- Closes one end of a robot's elbow joint and holds a taper roller bearing's outer ring in place.
- Datum: the arm's middle plane, measured outward along the joint's axis.
- The arm's eye has a 95 mm bore and a flat end face at 161 mm, about 178 mm across, with six M6 threads on a 135 mm circle.
- The outer ring (95 mm outside) ends at 141 mm. Shims of 0.1 to 1 mm, usually 0.5, go on it to set the bearing.
- Inside, a washer of 68 mm diameter and its screw heads swing with the shaft, out to 158.5 mm.
- Thrust outward: up to about 8 kN.
- Greased inside, splashed outside.
- 1,200 a year.

The cap has to push on a ring 20 mm down a bore while clearing screw heads in the middle, so it is a cup: a flange with a hollow spigot. It is round throughout and turns from C45 bar in one clamping for the faces that matter. Blackening adds no thickness to the fit, but it holds off rust only while it is oiled, so the outside must be oiled at assembly and at each service.

The spigot is 94.94 mm outside, which slides in the 95 mm bore, and 19.5 mm long, which leaves the usual 0.5 mm for the shim. Its 86 mm bore and the 0.4 mm chamfers leave a rim of 1,040 mm², so 8 kN presses on the shim with 7.7 MPa. The screw heads inside keep 2.5 mm to the cap's floor.

The flange is 170 mm across and 10 mm thick. Six M6 screws sit in counterbores, flush with the face. Each carries 1.3 kN of thrust, or 66 MPa.

CAD program (CadQuery, mm):

```python
"""Elbow cap."""

import cadquery as cq

SHIM = 0.5  # the usual thickness; picked at assembly to set the taper roller bearings
CLEARANCE = {4: 4.5, 5: 5.5, 6: 6.6, 8: 9, 10: 11, 12: 13.5, 16: 17.5, 20: 24}
COUNTERBORE = {5: 10, 6: 11, 8: 14.5, 10: 17.5, 12: 20, 16: 26, 20: 42}

FORK_FACE = 161
ELBOW_BEARING = (60, 95, 27)  # 33012
ELBOW_BEARING_SEAT = 114
ELBOW_CAP_D = 170
ELBOW_CAP_SCREWS = (6, 135)  # count, pitch circle diameter
CAP = 10

EDGE = 0.4

ELBOW_SHAFT_END = ELBOW_BEARING_SEAT + ELBOW_BEARING[2]

start = ELBOW_SHAFT_END + SHIM
top = FORK_FACE + CAP
spigot_r = (ELBOW_BEARING[1] - 0.06) / 2
flange_r = ELBOW_CAP_D / 2
bore_r = 86 / 2

# half section, (r, z), with a chamfer on each corner that stands out
profile = [
    (spigot_r - EDGE, start),
    (spigot_r, start + EDGE),
    (spigot_r, FORK_FACE),
    (flange_r - EDGE, FORK_FACE),
    (flange_r, FORK_FACE + EDGE),
    (flange_r, top - EDGE),
    (flange_r - EDGE, top),
    (0, top),
    (0, FORK_FACE),
    (bore_r, FORK_FACE),
    (bore_r, start + EDGE),
    (bore_r + EDGE, start),
]

count, circle = ELBOW_CAP_SCREWS
size = 6

result = (
    cq.Workplane("XZ")
    .polyline(profile)
    .close()
    .revolve(360, (0, 0, 0), (0, 1, 0))
    .faces(">Z")
    .workplane(origin=(0, 0, top))
    .polarArray(circle / 2, 0, 360, count)
    .cboreHole(CLEARANCE[size], COUNTERBORE[size], size + 0.5)
)
```
